- Holds down the swinging arm of a floor robot's right wheel, stops it when it hangs, and carries the switch that senses this.
- Datum: the pivot axis at the motor's face. x inboard, y forward, z up.
- Arm's sleeve: radius 14.15 at x 0, tapering by 0.5° to x 30. Its lower half lies in the chassis. It swings 28.5° and pushes up with 7 N and back with 16 N.
- Three chassis bosses for 2.9 mm screws, tops at z 0: (26.2, -18.3), (28.9, 18), (4.2, 18).
- Arm's peg, 4 across, x 0 to 13.5. When hanging, its centre is at y -5.3, z 20.3, and must stop there against 19 N.
- Switch: 12.8 × 6.5 × 5.8, with two 2.0 holes. They belong at x 10.75 and 17.25, y -12.9, with the switch's base at z 17.4.
- 50,000 a year.

The sleeve rubs on this part at every bump, so it is moulded in acetal, which slides without a liner. It is a half shell with 2 mm walls over nearly the whole sleeve. Its seat has the same 0.5° taper and 0.12 mm of radial clearance. Being only half round, it draws straight off the core.

Three feet, 2 mm thick, sit on the bosses. Above each, the shell is cut back to 5.8 mm across for the screw's head.

The stop is a block 3.2 mm wide and 7 mm deep, with its front face at y -7.3, where the peg's flank arrives. Even with a 12 mm lever, 19 N gives 228/26 = 9 MPa, so a hard landing has margin.

Two posts carry the switch at z 17.4. Pins of 2.04 mm on top of them press into its 2.0 mm holes, so it needs no screws. Stop and switch sit on one moulding, so their positions don't add up across parts.

The part in CadQuery (millimetres):

```python
"""Right pivot cap, drawn where it sits in the robot: x outboard, y forward, z down.

The brief's datum lies at (122.5, 56, 68), with its x and z the other way round.
"""

from math import atan2, degrees, hypot, radians, sin, tan
import cadquery as cq

SIDES = (-1, 1)
WALL = 2.0
DRAFT = 1.0
BIG = 2.9  # the bigger size of thread-forming screw
CLEAR = {BIG: 3.3}
PIVOT_Y, PIVOT_Z, ARM_X = 56, 68, 122.5
ARM_OUT = 26.5
SLEEVE_DRAFT = 0.5
JOURNAL_R = 14.27
HORN_LEAN = 12
STOP_R = 21
STOP_D = 4
CAP_SCREWS = [(96.3, 37.7), (93.6, 74), (118.3, 74)]
LIFT_SWITCH, LIFT_SWITCH_AT = (12.8, 6.5, 5.8), (108.5, PIVOT_Y - 11.4, 50.6)


def journal(x0, x1):
    """The room for the right wheel motor's sleeve."""
    r = JOURNAL_R + (x1 - ARM_X) * tan(radians(SLEEVE_DRAFT))
    return cq.Workplane("YZ", origin=(x1, PIVOT_Y, PIVOT_Z)).circle(r).extrude(x0 - x1, taper=SLEEVE_DRAFT)


def screw_lug(x, y):
    """A flat lug from a cap screw in to the saddle."""
    x_in, y_in = max(x, 97), PIVOT_Y + (y - PIVOT_Y) * 0.7
    return (
        cq.Workplane("XY", origin=((x + x_in) / 2, (y + y_in) / 2, PIVOT_Z))
        .slot2D(hypot(x_in - x, y_in - y) + 6.2, 6.2, degrees(atan2(y_in - y, x_in - x)))
        .extrude(-WALL, taper=DRAFT)
    )


STOP_Y = PIVOT_Y - STOP_R * sin(radians(ARM_OUT - HORN_LEAN)) - STOP_D / 2  # where the hanging arm's peg bears


def make_pivot_cap_right():
    """Holds the sleeve in its seat, stops the hanging arm and carries the lift switch."""
    x0, x1, r, top = 92.6, ARM_X - 0.3, JOURNAL_R + WALL, PIVOT_Z - WALL
    peg_z = PIVOT_Z - STOP_R - STOP_D / 2
    sx, sy, sz = LIFT_SWITCH_AT

    # half-round saddle with drafted ends
    barrel = cq.Workplane("YZ", origin=(x0 - 5, PIVOT_Y, PIVOT_Z)).circle(r).extrude(x1 - x0 + 10)
    cap = (
        cq.Workplane("XY", origin=((x0 + x1) / 2, PIVOT_Y, PIVOT_Z))
        .rect(x1 - x0, 2 * (r + 1))
        .extrude(-(r + 1), taper=DRAFT)
        .intersect(barrel)
    )
    for x, y in CAP_SCREWS:
        cap = cap.union(screw_lug(x, y))

    # arm stop, drawn from its wide root to its tip
    stop_h = PIVOT_Z - 6 - (peg_z + 1)
    grow = stop_h * tan(radians(0.5))
    stop = (
        cq.Workplane("XY", origin=(x1 - 2.1, STOP_Y - 3.505, PIVOT_Z - 6))
        .rect(3.2 + 2 * grow, 6.99 + 2 * grow)
        .extrude(-stop_h, taper=0.5)
    )
    cap = cap.union(stop)

    # lift switch posts and their pins
    switch_pins = [(sx + s * 3.25, sy - 1.5) for s in SIDES]
    switch_plane = cq.Workplane("XY", origin=(0, 0, sz))
    cap = cap.union(switch_plane.pushPoints(switch_pins).circle(1.8).extrude(PIVOT_Z - 4 - sz, taper=-DRAFT))
    cap = cap.union(switch_plane.pushPoints(switch_pins).circle(1.02).extrude(-LIFT_SWITCH[2]))

    cap = cap.cut(journal(x0 - 5, x1 + 5))

    # cap screw holes and the wells for their heads
    holes = (
        cq.Workplane("XY", origin=(0, 0, top - 1))
        .pushPoints(CAP_SCREWS)
        .circle(CLEAR[BIG] / 2)
        .extrude(WALL + 2)
    )
    wells = (
        cq.Workplane("XY", origin=(0, 0, top))
        .pushPoints(CAP_SCREWS)
        .circle(2.9)
        .extrude(-12, taper=-DRAFT)
    )
    return cap.cut(holes).cut(wells)


result = make_pivot_cap_right()
```
